Fog is made here, by six piezo discs under a shallow bath. Datum: mast axis, rim z = 0, y rearward. The discs sit in soft rings, 27 mm across and 6 thick, on radius 34, first at 30°. A flat plate below squeezes each ring by 0.8; its screws lie on radius 48, first at 0°. A hood closes the top on 3 mm sponge that must stop at 2. M4 screws at (±78, −32), (±78, 84) pass through into pillars that end at z = −3; M3 screws sit at (±30, −62), (±30, 114), (±78, 26). A level switch hangs to z = −63 at (54, 82). A standpipe plugs in at (−53, 42): foot 14.6 × 12, with a 1.5 mm O-ring. Room: x ±122, y −73 to 125, z down to −85. Corrosive liquid, no leaks. 120 a year.

PP stands the liquid but can't be glued reliably, and six sealing seats built up by welding would be six chances to leak. That justifies a small injection mould even at 120 a year.

The tub is 144 × 164 mm at the rim and 69 mm deep inside, which leaves the switch 6 mm of room below it. Walls are 2.5 mm with 1° of draft, and bosses have 0.8 mm root radii.

Under the floor hang six wells. Each has a 2 mm lip with a 17 mm opening, and a recess 5.2 mm deep, so a 6 mm ring is squeezed by 0.8 when the plate lies on the rims. Between them stand bosses for its screws.

The flange is 170 × 190 × 3 mm. Collars 2 mm high round all ten screws stop the sponge at 2 mm. Six take M3 inserts that are set hot; four are plain. The standpipe's socket is 14.8 mm, with a flared mouth for the O-ring.

The model, in CadQuery:

```python
"""Chamber."""

import math
import cadquery as cq

CLEAR = {3: 3.4, 4: 4.5, 5: 5.5, 6: 6.6}


def four(x, y):
    return [(x, y), (-x, y), (-x, -y), (x, -y)]


def pair(x, y):
    return [(x, y), (-x, y)]


def circle(radius, count, start=0):
    turns = [math.radians(start + 360 * k / count) for k in range(count)]
    return [(radius * math.cos(a), radius * math.sin(a)) for a in turns]


CHAMBER_V = 26
CHAMBER = (144, 164, 69)
CHAMBER_R = 14
PP_WALL = 2.5
DRAFT = 1
FLANGE, FLANGE_R, FLANGE_T, ROOT_R = (170, 190), 16, 3, 0.8
COLLAR_D = 8
COLLAR_H = 2
INSERT = (4, 4)
CHAMBER_PILLARS = [(x, CHAMBER_V + y) for x, y in four(78, 58)]
HOOD_SCREWS = [(x, CHAMBER_V + y) for x, y in four(30, 88) + pair(78, 0)]
DISCS, DISC_D, DISC_H, DISC_OPEN = circle(34, 6, 30), 27, 6, 17  # 20 mm discs in silicone rings
WELL_D = 31.5
WELL_H = 9.5
DISC_SCREWS = circle(48, 6)
DRAIN_AT = (-53, 42)
DRAIN_BORE = 14.8
DRAIN_DEPTH = 14


def drafted(places, d, z0, z1):
    """Round bosses or pins of diameter d at z0 that narrow toward z1."""
    tip = d / 2 - abs(z1 - z0) * math.tan(math.radians(DRAFT))
    boss = (
        cq.Workplane("XZ")
        .polyline([(0, z0), (d / 2, z0), (tip, z1), (0, z1)])
        .close()
        .revolve(360, (0, 0), (0, 1))
        .val()
    )
    return cq.Workplane().pushPoints(places).eachpoint(lambda loc: boss.moved(loc))


def roots(part, z):
    """The edges where bosses and walls stand on the flat face at this level."""
    face = max((f for f in part.faces("|Z").vals() if abs(f.Center().z - z) < 1e-3), key=lambda f: f.Area())
    return [e for wire in face.innerWires() if wire.Length() > math.pi * 5 for e in wire.Edges()]


def chamber_body(inset, top=0.0):
    """The chamber's tub, or the room inside it, from the rim down."""
    sections = []
    for z in (top, inset - CHAMBER[2] - PP_WALL):
        less = inset - z * math.tan(math.radians(DRAFT))
        section = (
            cq.Sketch()
            .rect(CHAMBER[0] - 2 * less, CHAMBER[1] - 2 * less)
            .vertices()
            .fillet(CHAMBER_R - less)
            .reset()
        )
        sections.append(section.moved(cq.Location((0, CHAMBER_V, z))))
    return (
        cq.Workplane()
        .placeSketch(*sections)
        .loft(ruled=True)
        .faces("<Z")
        .edges()
        .fillet(2 * PP_WALL - inset)
    )


def flange_plan(at_pillars, between):
    """The flange with its two sizes of holes."""
    return (
        cq.Sketch()
        .push([(0, CHAMBER_V)])
        .rect(*FLANGE)
        .reset()
        .vertices()
        .fillet(FLANGE_R)
        .reset()
        .push(CHAMBER_PILLARS)
        .circle(at_pillars / 2, mode="s")
        .reset()
        .push(HOOD_SCREWS)
        .circle(between / 2, mode="s")
        .reset()
    )


TUB_BOTTOM = -CHAMBER[2] - PP_WALL
WELL_END = TUB_BOTTOM - WELL_H
DISC_SEAT = WELL_END + DISC_H - 0.8  # the clamp squeezes each ring by 0.8

chamber = chamber_body(0).union(
    cq.Workplane().placeSketch(flange_plan(CLEAR[4], INSERT[0])).extrude(-FLANGE_T)
)
for d, places in ((CLEAR[4], CHAMBER_PILLARS), (INSERT[0], HOOD_SCREWS)):
    chamber = chamber.union(
        cq.Workplane().pushPoints(places).circle(COLLAR_D / 2).circle(d / 2).extrude(COLLAR_H)
    )
chamber = (
    chamber
    .union(drafted(DISCS, WELL_D, TUB_BOTTOM, WELL_END))
    .union(drafted(DISC_SCREWS, 6.5, TUB_BOTTOM, WELL_END))
    .union(drafted([DRAIN_AT], DRAIN_BORE + 2 * PP_WALL, TUB_BOTTOM, -CHAMBER[2] - DRAIN_DEPTH))
)
chamber = chamber.newObject(roots(chamber, TUB_BOTTOM) + roots(chamber, -FLANGE_T)).fillet(ROOT_R)

chamber = (
    chamber
    .cut(chamber_body(PP_WALL, 1))
    .cut(drafted(DISCS, DISC_D, -CHAMBER[2], DISC_SEAT + 2))
    .cut(drafted(DISCS, DISC_D + 0.3, WELL_END, DISC_SEAT))
    .cut(cq.Workplane().pushPoints(DISCS).circle(DISC_OPEN / 2).extrude(WELL_END))
    .cut(drafted(DISC_SCREWS, 2.4, WELL_END, TUB_BOTTOM))
    .copyWorkplane(cq.Workplane("XY", origin=(*DRAIN_AT, -CHAMBER[2])))
    .cskHole(DRAIN_BORE, DRAIN_BORE + 1.6, 60, DRAIN_DEPTH)
)


def softened(e):
    """The corners of the disc seats and the feet of the collars."""
    r, z = e.radius(), e.Center().z
    at_seat = r > DISC_OPEN / 2 + 1 and abs(z - DISC_SEAT - 1) < 1.01
    at_collar = abs(2 * r - COLLAR_D) + abs(z) < 1e-3
    return at_seat or at_collar


result = chamber.edges("%CIRCLE").filter(softened).fillet(ROOT_R)
```
